An upright that carries a screen inside the closed base of a demonstration cabinet. It is fixed to the floor plate and to the deck above.

- Floor plate to underside of deck: 740.8 mm.
- Floor and deck each have two M6 threads, 200 mm apart, 25 mm behind the plane of the screen's back.
- Screen: 7 kg, back housing 620 x 380 x 68 mm, four M6 threads on a 200 mm square. The middle of the square is 386.7 mm above the floor plate. The screen's front is 1 mm behind the cabinet's front panel.
- Screws at floor and deck are reached from behind; the screen is screwed on from behind too.
- Load: the screen's weight, about 50 mm in front of its back. The deck rests on the frame, not on this part.
- Dry, hidden, never touched in use.
- Ten a year.

One bent sheet is enough. A channel 260 mm wide and 739.8 high has a flat face for the screen and a 40 mm foot at each end, both turned backward so that their screws can be reached. A flange along each side of the face is bent backward too.

It is laser-cut from 2.28 mm galvanised steel. Nobody sees it, so it needs no paint. The width leaves 30 mm outside each column of the screen's holes.

The screen's moment is 7 x 9.81 x 50 = 3430 N mm. Even if the plain sheet beside one foot, 249 mm wide, took it all, it would see 3430 / (249 x 2.28² / 6) = 16 MPa. The side flanges are there for the sway when the cabinet is wheeled. A fore-and-aft jolt of 1 g puts 69 N on the face. The screen stiffens the middle 200 mm, which leaves 287 mm free below and 253 mm above. Without flanges, even with rigid feet, it would move 69 / (12 x 200 000 x 257 x (1/287³ + 1/253³)) = 1.1 mm, and strike the front panel. The flanges are 18 mm deep and end 10 mm short of the feet. They raise the face's second moment of area from 257 to 6900 mm⁴, about 27 times, and the same jolt moves the screen 69 x 740³ / (48 x 200 000 x 6900) = 0.4 mm even if the feet act as hinges. The heads of the foot screws begin 20 mm behind the face, so the upper two can still be passed in from the side, behind a flange.

All holes are 6.6 mm for M6: two in each foot, 25 mm behind the face, and four on the 200 mm square. That clearance takes up bending error between face and feet, but none in height. If the channel exactly filled the gap between floor and deck, one that is bent 0.5 mm too long would carry the deck. So it is 1 mm lower than the gap; shim washers on the two deck screws, between foot and deck, fill what is left. The inside bend radius is 3 mm.

The model, in CadQuery:

```python
"""Screen strap."""

import cadquery as cq

CLEAR = {2: 2.4, 3: 3.4, 4: 4.5, 5: 5.5, 6: 6.6, 8: 9}
SHEET, HEAVY_SHEET, BRACKET_T = 1.52, 2.28, 3.04
BEND_R = {SHEET: 2, HEAVY_SHEET: 3, BRACKET_T: 4}
DECK = 891
CASTOR_HEIGHT = 128
FLOOR_T = 6.35
DECK_T = 15.88
FLOOR = CASTOR_HEIGHT + FLOOR_T
UNDER_DECK = DECK - DECK_T
SCREEN_Z = 521
TV_VESA = 200
STRAP_W, STRAP_FOOT, STRAP_SCREWS = 260, 40, 200
STRAP_FLANGE, FLANGE_SHORT = 18, 10  # depth of the side flanges; they end so far short of each foot
SHIM_GAP = 1  # under the deck, for shim washers
STRAP_H = UNDER_DECK - FLOOR - SHIM_GAP
FOOT_SCREW = STRAP_FOOT - 15


def channel(plane, width, depth, t, length):
    """A bent sheet channel, centred on the strap's mid-height; z = 0 is its face."""
    side, r = width / 2, BEND_R[t]
    bend = r + t
    return (
        cq.Workplane(plane, origin=(0, STRAP_H / 2, 0))
        .moveTo(-side, -depth)
        .lineTo(-side, -bend)
        .tangentArcPoint((bend, bend))
        .lineTo(side - bend, 0)
        .tangentArcPoint((bend, -bend))
        .lineTo(side, -depth)
        .lineTo(side - t, -depth)
        .lineTo(side - t, -bend)
        .tangentArcPoint((-r, r))
        .lineTo(-side + bend, -t)
        .tangentArcPoint((-r, -r))
        .lineTo(-side + t, -depth)
        .close()
        .extrude(length / 2, both=True)
    )


bend = BEND_R[HEAVY_SHEET] + HEAVY_SHEET

# From the floor to the shims under the deck; y = 0 is the floor
upright = channel("YZ", STRAP_H, STRAP_FOOT, HEAVY_SHEET, STRAP_W - 2 * bend)

# The side flanges, with open corners at the feet
flanges = channel("XZ", STRAP_W, STRAP_FLANGE, HEAVY_SHEET, STRAP_H - 2 * (HEAVY_SHEET + FLANGE_SHORT))

foot_holes = (
    cq.Workplane("XZ")
    .pushPoints([(-STRAP_SCREWS / 2, -FOOT_SCREW), (STRAP_SCREWS / 2, -FOOT_SCREW)])
    .circle(CLEAR[6] / 2)
    .extrude(-STRAP_H)
)
screen_holes = (
    cq.Workplane("XY", origin=(0, SCREEN_Z - FLOOR, 0))
    .rarray(TV_VESA, TV_VESA, 2, 2)
    .circle(CLEAR[6] / 2)
    .extrude(-HEAVY_SHEET)
)

result = upright.union(flanges).cut(foot_holes).cut(screen_holes)
```
